- Caps one side of a drone's wing root joint, which is parted by hand. The same piece must serve on the left of the body and on the right wing.
- Datum: leading edge at the joint face; y aft, z up.
- Section: chord 258, 12% thick, 3% camber, set at 2.9°, trailing edge 3 thick. Foam lies behind.
- Tube sleeves: 14 mm at y 41, z 2; 12 mm at y 166, z −1.
- Connector: centre y 109, z 1.5; flange 53 × 12.4, long side fore and aft; screws 47.04 apart; rear shell 41.3 × 10.7. The flange's back lies 4.25 behind the joint face, on bush rims 0.5 thick. It goes in from the joint face, and one type floats 0.45 mm.
- Own latch at y 144: 6 wide, hook leg 4.5 under the upper face, foot 13.7 under it, pressed down 1.8. Its shoulder, 11 wide, bears on the back of the web and is sprung up to 3 under the face; its button stands through the band.
- The mating rib's hook enters at y 72, equally deep.
- Load: 20 N pulling the joint apart.
- 800 a year.

Foam cannot hold a hook or a screw, so the rib puts a hard face on it. I mould it in PA6-GF30, stiff enough for thin webs. It is a cup 11 mm deep, open away from the joint, so it draws straight from the tool. Web and band are 1.5 mm thick, and the band stands 0.4 proud of the foam; draft brings the band to 1.2 thick and 0.2 proud at its rim.

One latch and one catch, at different places along the chord, let this shape face its opposite hand on either side of the aircraft. Two tools then make all four root ribs.

The sleeve holes are 0.1 mm over size, so the tubes set the position. The connector lies in a well 4.8 deep with 0.6 of room all round, which lets the floating type move. Bosses behind it take the screws. The window for the mating rib's hook is 7.4 wide for a 6 mm hook. Further windows save weight.

The part in CadQuery (millimetres):

```python
"""Right joint rib. The joint face is x = 0, and the cup opens toward -x. The brief's datum, the leading edge, lies at y 348, z 210."""

import math
import cadquery as cq

WING_Y, WING_Z, CHORD = 348, 210, 258
INCIDENCE, THICKNESS, CAMBER = 2.9, 0.12, 0.03
EDGE = 3  # the wing's trailing edge is blunt, so that the foam's beads fill it
SPARS = ((389, 212, 12), (514, 209, 10))  # y, z, diameter
SLEEVE_WALL = 1
DUCT_Y = 457
DUCT_Z = 211.5
CELL_WALL = 3.5
LATCH_Y = (420, 492)
GAP, WEB, BAND, PROUD, DRAFT = 0.1, 1.6, 1.1, 0.4, math.tan(math.radians(1))
RIB_W = 11
RIB_WINDOWS = ((359, 378), (401, 412))
JOINT_WINDOW = (526, 560)
RIB_PAD = (12, 8, 1.4)  # length, width and height of the pad over the main spar
LATCH_W = 6
LATCH_T = 1.6
LATCH_DEEP = 4.5
LATCH_R = 4.6
BARB = 1.3
LATCH_STROKE = BARB + 0.5
LATCH_SHOULDER = 11
LATCH_STOP = 3
WELL_WALL, PILOT_D = 1.8, 1.8  # wall of the connector's well, and bore for its screws
PLUG_SEAT = 4.25
PLUG_BOSS = 10.8
WING_PLUG = (47.04, 38.4, 41.3)
PLUG_REAR_H = 10.7
PLUG_FLANGE = (3, 6.2)
BUSH_RIM = (5, 0.5)
PLUG_ROOM = 0.6
PLUG_FLOOR = PLUG_SEAT + BUSH_RIM[1] + GAP / 2


def block(x0, x1, y0, y1, z0, z1):
    return cq.Workplane().box(x1 - x0, y1 - y0, z1 - z0, centered=False).translate((x0, y0, z0))


def slab(corners, z0, z1):
    return cq.Workplane(origin=(0, 0, z0)).polyline(corners).close().extrude(z1 - z0)


def mean_line(y):
    u = min(max((y - WING_Y) / CHORD, 0), 1)
    return WING_Z - (y - WING_Y) * math.tan(math.radians(INCIDENCE)) + 4 * CAMBER * CHORD * u * (1 - u)


def wing_half(y):
    """Half the thickness of a NACA four-digit section with a blunt trailing edge."""
    u = (y - WING_Y) / CHORD
    return 5 * THICKNESS * CHORD * (0.2969 * u ** 0.5 - 0.126 * u - 0.3516 * u ** 2 + 0.2843 * u ** 3 - 0.1036 * u ** 4) + EDGE / 2 * u


def wing_section(x, inset=0, end=1):
    def point(a):
        y = WING_Y + a * a * CHORD
        return cq.Vector(x, y, mean_line(y) - math.copysign(wing_half(y), a))

    points = []
    for k in range(-12, 13):
        a = math.sqrt(end - inset / CHORD) * k / 12
        way = (point(a + 0.001) - point(a - 0.001)).normalized()
        points.append(point(a) + cq.Vector(0, -way.z, way.y) * inset)
    return cq.Wire.assembleEdges([
        cq.Edge.makeSpline(points, parameters=list(range(25))),
        cq.Edge.makeLine(points[-1], points[0]),
    ])


def loft(*wires):
    return cq.Workplane(obj=cq.Solid.makeLoft(list(wires), True))


def cup_outside():
    """The rib is a cup that caps the foam: its web lies at the joint face, and it opens toward -x."""
    return loft(wing_section(-GAP, -PROUD), wing_section(-RIB_W, DRAFT * RIB_W - PROUD))


def cup_inside(end=0.97):
    depth = RIB_W + 1
    return loft(wing_section(-WEB, BAND, end), wing_section(-depth, BAND - DRAFT * (depth - WEB) * 0.7, end))


def wing_latch(y):
    """The place of a latch on the upper face at the joint."""
    return (0, y, mean_line(y) + wing_half(y))


def latch_stop():
    """A pad under the rib's band, against which the spring holds the latch's shoulder."""
    w = LATCH_SHOULDER / 2
    return slab([(0, -w - 0.7), (0, w + 0.7), (-WEB - 3, w), (-WEB - 3, -w)], -LATCH_STOP, 3)


def latch_seat():
    """What a latch needs of its own rib: a window for the hook, a slot for its foot, a notch for its button."""
    w, foot = LATCH_W / 2 + 0.3, -LATCH_DEEP - 2 * LATCH_R
    window = block(-3, 1, -w, w, -LATCH_DEEP - LATCH_T - LATCH_STROKE, -LATCH_STOP)
    notch = slab([(-4, -w), (-4, w), (-20, w + 0.6), (-20, -w - 0.6)], -3.5, 4)
    slot = block(-3, 1, -LATCH_W / 2 - 0.05, LATCH_W / 2 + 0.05, foot - 0.05, foot + LATCH_T + 0.05)
    return [window, notch, slot]


def latch_catch():
    return block(-3, 1, -LATCH_W / 2 - 0.7, LATCH_W / 2 + 0.7, -LATCH_DEEP - LATCH_T - LATCH_STROKE, -LATCH_DEEP + GAP)


def well(length, width, floor, top, r=1.5):
    """A drafted prism on a floor, which widens toward the joint face."""
    more = DRAFT * (top - floor)
    low = cq.Sketch().rect(length, width).vertices().fillet(r)
    high = cq.Sketch().rect(length + 2 * more, width + 2 * more).vertices().fillet(r + more)
    return (
        cq.Workplane("YZ", origin=(floor, DUCT_Y, DUCT_Z))
        .placeSketch(low, high.moved(cq.Location((0, 0, top - floor))))
        .loft(ruled=True)
    )


def cell(front, rear):
    """A window through the web."""
    top = [(y, mean_line(y) + wing_half(y) - CELL_WALL) for y in (front, rear)]
    bottom = [(y, mean_line(y) - wing_half(y) + CELL_WALL) for y in (rear, front)]
    return cq.Workplane("YZ", origin=(-3, 0, 0)).polyline(top + bottom).close().extrude(6).edges("|X").fillet(2)


def rib_pad():
    length, width, height = RIB_PAD
    y = SPARS[0][0]
    top = mean_line(y) + wing_half(y) + PROUD

    def section(x, less):
        foot, head = length / 2 - less, length / 2 - 2 - less
        return cq.Wire.makePolygon([
            cq.Vector(x, y + foot, top - 1.2),
            cq.Vector(x, y + head, top + height - less),
            cq.Vector(x, y - head, top + height - less),
            cq.Vector(x, y - foot, top - 1.2),
        ], close=True)
    return loft(section(-GAP, 0), section(-width, DRAFT * width))


other, own = LATCH_Y
screws = [(-WING_PLUG[0] / 2, 0), (WING_PLUG[0] / 2, 0)]
well_length = WING_PLUG[0] + 2 * (PLUG_FLANGE[0] + PLUG_ROOM)
well_width = 2 * (PLUG_FLANGE[1] + PLUG_ROOM)

rib = cup_outside().union(rib_pad())
rib = rib.cut(cup_inside().cut(latch_stop().translate(wing_latch(own))))

# A connector goes in from the joint face, and is screwed to the floor of this well.
rib = rib.union(well(well_length + 2 * WELL_WALL, well_width + 2 * WELL_WALL, -PLUG_FLOOR - WELL_WALL, -1, 1.5 + WELL_WALL))
boss_length = PLUG_BOSS - PLUG_FLOOR - 1
for y, z in screws:
    boss = cq.Solid.makeCone(
        5.4 / 2, 5.4 / 2 - DRAFT * boss_length, boss_length,
        cq.Vector(-PLUG_FLOOR - 1, DUCT_Y + y, DUCT_Z + z), cq.Vector(-1, 0, 0),
    )
    rib = rib.union(cq.Workplane(obj=boss))

rib = rib.cut(well(well_length, well_width, -PLUG_FLOOR, 1))
plug_back = cq.Workplane("YZ", origin=(-PLUG_BOSS - 1, DUCT_Y, DUCT_Z))
through = PLUG_BOSS + 2 - PLUG_FLOOR
rib = rib.cut(
    plug_back.rect(WING_PLUG[2] + 2 * PLUG_ROOM, PLUG_REAR_H + 2 * PLUG_ROOM).extrude(through).edges("|X").fillet(2)
)
rib = rib.cut(
    cq.Workplane("YZ", origin=(-PLUG_BOSS - 1, DUCT_Y, DUCT_Z)).pushPoints(screws).circle(PILOT_D / 2).extrude(through)
)

for y, z, d in SPARS:
    rib = rib.cut(cq.Workplane("YZ", origin=(-3, y, z)).circle((d + 2 * SLEEVE_WALL + 0.1) / 2).extrude(6))
for front, rear in (*RIB_WINDOWS, JOINT_WINDOW):
    rib = rib.cut(cell(front, rear))

for space in latch_seat():
    rib = rib.cut(space.translate(wing_latch(own)))
rib = rib.cut(latch_catch().translate(wing_latch(other)))

result = rib
```
